A garden hose cart rests on two wheels and, at the other end, on this foot. Lengths are measured from the mouths of two sockets in the cart's side supports.

- The sockets are 20.3 mm bores, 127 mm deep, with their axes parallel and 400 mm apart. They lean 15 degrees from vertical.
- The mouths' centres are 293 mm above the ground.
- Each socket has a screw hole for a 4.2 mm tapping screw, 57 mm in from the mouth, on the side facing the other socket.
- The foot must reach the ground across the cart and hold it level.
- Load: 250 N with a full drum, possibly all on a stone under the middle.
- It stands in wet grass all season, and rain can get in at the sockets.
- 30,000 a year.

Two sockets and a line of ground contact suggest one U-shaped tube. I use 20 × 1.2 mm mild steel tube, punched, draw-bent and zinc plated.

The legs enter the sockets by 126.5 mm, 0.5 mm short of the floors. The bar's centreline lies 293 mm below the mouths along the leaning legs, which puts its underside on the ground. Both bends have a 60 mm radius, three tube diameters, so one bending tool makes them.

With a stone under the middle, 250 N × 400 mm / 4 = 25 Nm. The section modulus is 314 mm³, so the stress is 80 MPa against 235 MPa.

A 3.3 mm pilot hole in the inner wall of each leg meets the support's screw. The bar is the lowest point and would hold water, so two 5 mm drains pierce its underside 90 mm either side of the middle. There are no pads, so it can slide on smooth paving.

The model, in FreeCAD:

```python
"""Foot. Z runs up along the leaning legs, and the sockets' mouths are at Z = -160."""

import math
import FreeCAD as App
import Part
from FreeCAD import Vector

PILOT = 3.3
LEAN, DRUM_Z, DRUM_AT, TUBE_X = 15, 437, (-40, 0), 200
TUBE_D = 20
TUBE_WALL = 1.2
BEND_R = 60
FOOT_END = -33.5
FOOT_SCREW = -103
DRAIN_D, DRAIN_X = 5, 90  # two drains under the foot's bar
FRAME_Z = DRUM_Z - DRUM_AT[0] * math.sin(math.radians(LEAN))
FOOT_BAR = (TUBE_D / 2 - FRAME_Z) / math.cos(math.radians(LEAN))

bend_mid = BEND_R * (1 - math.sqrt(0.5))
p1 = Vector(-TUBE_X, 0, FOOT_END)
p2 = Vector(-TUBE_X, 0, FOOT_BAR + BEND_R)
p3 = Vector(-TUBE_X + bend_mid, 0, FOOT_BAR + bend_mid)
p4 = Vector(-TUBE_X + BEND_R, 0, FOOT_BAR)
p5 = Vector(TUBE_X - BEND_R, 0, FOOT_BAR)
p6 = Vector(TUBE_X - bend_mid, 0, FOOT_BAR + bend_mid)
p7 = Vector(TUBE_X, 0, FOOT_BAR + BEND_R)
p8 = Vector(TUBE_X, 0, FOOT_END)

FOOT_PATH = Part.Wire([
    Part.LineSegment(p1, p2).toShape(),
    Part.Arc(p2, p3, p4).toShape(),
    Part.LineSegment(p4, p5).toShape(),
    Part.Arc(p5, p6, p7).toShape(),
    Part.LineSegment(p7, p8).toShape(),
])


def sweep_circle(radius):
    profile = Part.Wire([Part.makeCircle(radius, p1, Vector(0, 0, 1))])
    return FOOT_PATH.makePipeShell([profile], True, False)


foot = sweep_circle(TUBE_D / 2).cut(sweep_circle(TUBE_D / 2 - TUBE_WALL))

# the screw holes go through the inner walls only
screws = Part.makeCylinder(
    PILOT / 2, 2 * TUBE_X, Vector(-TUBE_X, 0, FOOT_SCREW), Vector(1, 0, 0)
)
drains = [
    Part.makeCylinder(DRAIN_D / 2, TUBE_D, Vector(x, 0, FOOT_BAR), Vector(0, 0, -1))
    for x in (-DRAIN_X, DRAIN_X)
]

result = foot.cut([screws] + drains)
Part.show(result)
```
